A servo rotor has to drive the first planetary stage of a tightening spindle, while gear grease is kept out of the motor. Distances count back from the rotor shaft's front end.

- Rotor shaft: external spline, 18 teeth, module 0.6, 20 degrees, 14 mm long; a shoulder follows at 22.5 mm.
- Planets: three, 18 teeth, module 0.8, 10 mm wide, from 0.2 to 10.2 mm, at 16.8 mm centre distance. The ratio needs 24 teeth here.
- A 16 by 24 by 5 mm lip seal sits from 15.3 to 20.3 mm and runs on this part.
- The carrier round it has a 21.4 mm bore.
- 9.2 N m peak, up to 11,000 rpm, both ways.
- Quantity: 800 a year.

Gear and seal track are one piece, so the grease has no joint to creep through between them. The teeth are 11 mm long, which covers the planets and their end play. Behind them the body drops to 16 mm for the seal. That is below the 17.2 mm tooth root, so the hob runs out freely.

The inner spline is broached right through, the simplest cut for a broach; retaining compound on the rotor's spline shuts that way to grease. Its roots reach 12.3 mm and leave 1.85 mm of wall under the seal lip. The length of 22.5 mm brings the rear end onto the rotor's shoulder.

At 10,780 rpm the lip rubs at π × 0.016 × 180 = 9 m/s, so its track must be hard and smooth. 16MnCr5 is case-hardened after cutting and ground there. Chamfers of 0.6 mm at both ends ease assembly.

The model, in build123d:

```python
"""Input sun."""

from functools import cache
from math import acos, cos, degrees, hypot, pi, radians, sin, tan
from build123d import *

EDGE = 0.4  # lead-in on ends, shoulders and mouths
LIP_SEAL = (16, 24, 5)
MODULE, PRESSURE_ANGLE, BACKLASH = 0.8, 20, 0.06
SUN_TEETH = 24
MOTOR_MODULE, MOTOR_TEETH = 0.6, 18
RING_TIP = 0.8
INPUT_SUN_L = 22.5
INPUT_TEETH_L = 11


def polar(r, angle):
    return r * cos(radians(angle)), r * sin(radians(angle))


def tip_d(teeth, module=MODULE):
    return module * (teeth + 2)


def spline_bore(teeth, module=MODULE):
    """The bore that an inner spline is broached from."""
    return module * (teeth - 2 * RING_TIP)


def profile(start, *steps, bore=False, edge=EDGE, ends=(EDGE, EDGE)):
    """Corners (diameter, z) of a turned surface, from its front to its rear. A step is (diameter, z where it ends),
    with two diameters for a cone. Every corner that stands proud is chamfered; an end of 0 is left sharp."""
    way, corners, z = (-1 if bore else 1), [], start
    steps = [(*(d if isinstance(d, tuple) else (d, d)), end) for d, end in steps]
    for k, (front, rear, end) in enumerate(steps):
        before = ends[0] if k == 0 else min(edge, way * (front - steps[k - 1][1]) / 2) * (z - end > 2 * edge)
        after = ends[1] if k == len(steps) - 1 else min(edge, way * (rear - steps[k + 1][0]) / 2)
        corners += [(front - 2 * way * before, z), (front, z - before)] if before > 0.09 else [(front, z)]
        corners += [(rear, end + after), (rear - 2 * way * after, end)] if after > 0.09 else [(rear, end)]
        z = end
    return [c for k, c in enumerate(corners) if k == 0 or hypot(c[0] - corners[k - 1][0], c[1] - corners[k - 1][1]) > 1e-6]


def half(corners, plane=Plane.XZ):
    """The half section between a profile and the axis."""
    with BuildSketch(plane) as sketch:
        with BuildLine():
            Polyline((0, corners[0][1]), *[(d / 2, z) for d, z in corners], (0, corners[-1][1]), close=True)
        make_face()
    return sketch.sketch


def tooth_flanks(teeth, module=MODULE, inner=False, gap=1.25):
    """For each tooth its two flanks, as points from root to tip and back; inner: the gaps of an inner gear, `gap` modules past its pitch circle."""
    pitch = module * teeth / 2
    base = pitch * cos(radians(PRESSURE_ANGLE))
    root, tip = (spline_bore(teeth, module) / 2 - 0.1, pitch + gap * module) if inner else (pitch - 1.25 * module, pitch + module)

    def involute(r):
        angle = acos(min(base / r, 1))
        return tan(angle) - angle

    thickness = pi * module / 2 + (BACKLASH if inner else -BACKLASH)
    start = max(root, base)
    radii = [root] * (root < base) + [start, (start + tip) / 2, tip]
    spread = [degrees(thickness / 2 / pitch + involute(pitch) - involute(r)) for r in radii]
    return [[[polar(r, 360 * k / teeth + side * a) for r, a in zip(radii, spread)][::-side] for side in (-1, 1)] for k in range(teeth)]


@cache
def toothed(teeth, module=MODULE, inner=False, turn=0, gap=1.25):
    """An involute gear or spline, with a tooth on the x axis before it is turned."""
    flanks = tooth_flanks(teeth, module, inner, gap)
    edges = []
    for (up, down), (following, _) in zip(flanks, flanks[1:] + flanks[:1]):
        edges += [Edge.make_line(*up[:2]), Edge.make_line(*down[-2:])] if len(up) > 3 else []
        edges += [Edge.make_three_point_arc(*up[-3:]), Edge.make_line(up[-1], down[0]), Edge.make_three_point_arc(*down[:3])]
        edges += [Edge.make_line(down[-1], following[0])]
    return Face(Wire(edges)).rotate(Axis.Z, turn)


def gaps(teeth, z, module=MODULE, turn=0):
    """What the hob takes from a blank, in the plane at z."""
    with BuildSketch(Plane.XY.offset(z)) as sketch:
        Circle(tip_d(teeth, module) / 2 + 1)
        add(toothed(teeth, module, turn=turn), mode=Mode.SUBTRACT)
    return sketch.sketch


INPUT_SUN_OUTSIDE = profile(0, (tip_d(SUN_TEETH), -INPUT_TEETH_L), (LIP_SEAL[0], -INPUT_SUN_L), ends=(0.6, 0.6))
INPUT_SUN_BORE = profile(0, (spline_bore(MOTOR_TEETH, MOTOR_MODULE), -INPUT_SUN_L), bore=True)

with BuildPart() as part:
    revolve(half(INPUT_SUN_OUTSIDE))
    revolve(half(INPUT_SUN_BORE), mode=Mode.SUBTRACT)
    extrude(gaps(SUN_TEETH, 0), -INPUT_TEETH_L, mode=Mode.SUBTRACT)
    extrude(toothed(MOTOR_TEETH, MOTOR_MODULE, inner=True), INPUT_SUN_L, dir=(0, 0, -1), mode=Mode.SUBTRACT)

result = part.part
```
